Bulkhead fittings pass through the thin wall of a pressure hull: cable gland, socket, sensor and valve. Each needs a seat in the wall.

- The hull is a 6061 tube, 110 mm outside and 105 mm inside. All distances are from its axis.
- Every fitting has an M12 x 1.5 stud, 14 mm long, under a flat flange of 18 mm diameter. An O-ring of 12 x 1.5 mm sits round the stud and seals under the flange.
- The flange's underside lies 59.5 mm from the axis, clear of the curved wall.
- Worst load: 1,000 N straight outward, from the vehicle's cable.
- Sea water at 15 bar outside, dry air inside. The joint with the hull must be as tight as the hull.
- Four per vehicle, 240 a year.

A 2.5 mm wall holds less than two turns of an M12 x 1.5 thread and offers no flat face. So the seat is a round boss, turned from 6061-T6 bar and welded into the hull.

It is 21.8 mm in diameter and 14 mm long, from 45.5 to 59.5 mm off the axis. The outer face stands 4.5 mm above the tube, clear of the weld bead. The inner end is level with the end of the stud, so 12.8 mm of thread is in use.

A recess of 15.8 x 1.2 mm in the face holds the O-ring and squeezes its 1.5 mm cord by 20%. The 18 mm flange covers it by 1.1 mm all round and bears metal to metal.

Welding would distort thread and face, so the boss goes in with stock on, and face, recess and thread are then cut in one set-up. The 1,000 N pull puts 1000 / (π x 21.8 x 2.5) = 6 MPa on the weld.

CAD program (build123d, mm):

```python
"""Port boss."""

from build123d import *

WELD_GAP = 0.2  # on diameter, where a piece is set through the hull
BOSS_D, BOSS_IN, BOSS_OUT = 22, 45.5, 59.5  # the face stands clear of the bead, and is cut after welding
PORT_THREAD = 12
PORT_SEAL_D = 15.8
PORT_SEAL_L = 1.2
UP = (Align.CENTER, Align.CENTER, Align.MIN)


def barrel(d, z0, z1, mode=Mode.ADD):
    with Locations((0, 0, min(z0, z1))):
        Cylinder(d / 2, abs(z1 - z0), align=UP, mode=mode)


def bore(d, z0, z1):
    barrel(d, z0, z1, Mode.SUBTRACT)


with BuildPart() as boss:
    barrel(BOSS_D - WELD_GAP, BOSS_IN, BOSS_OUT)
    chamfer(boss.edges().filter_by(GeomType.CIRCLE), 0.5)
    bore(PORT_THREAD, BOSS_IN, BOSS_OUT)
    bore(PORT_SEAL_D, BOSS_OUT - PORT_SEAL_L, BOSS_OUT)

result = boss.part
```
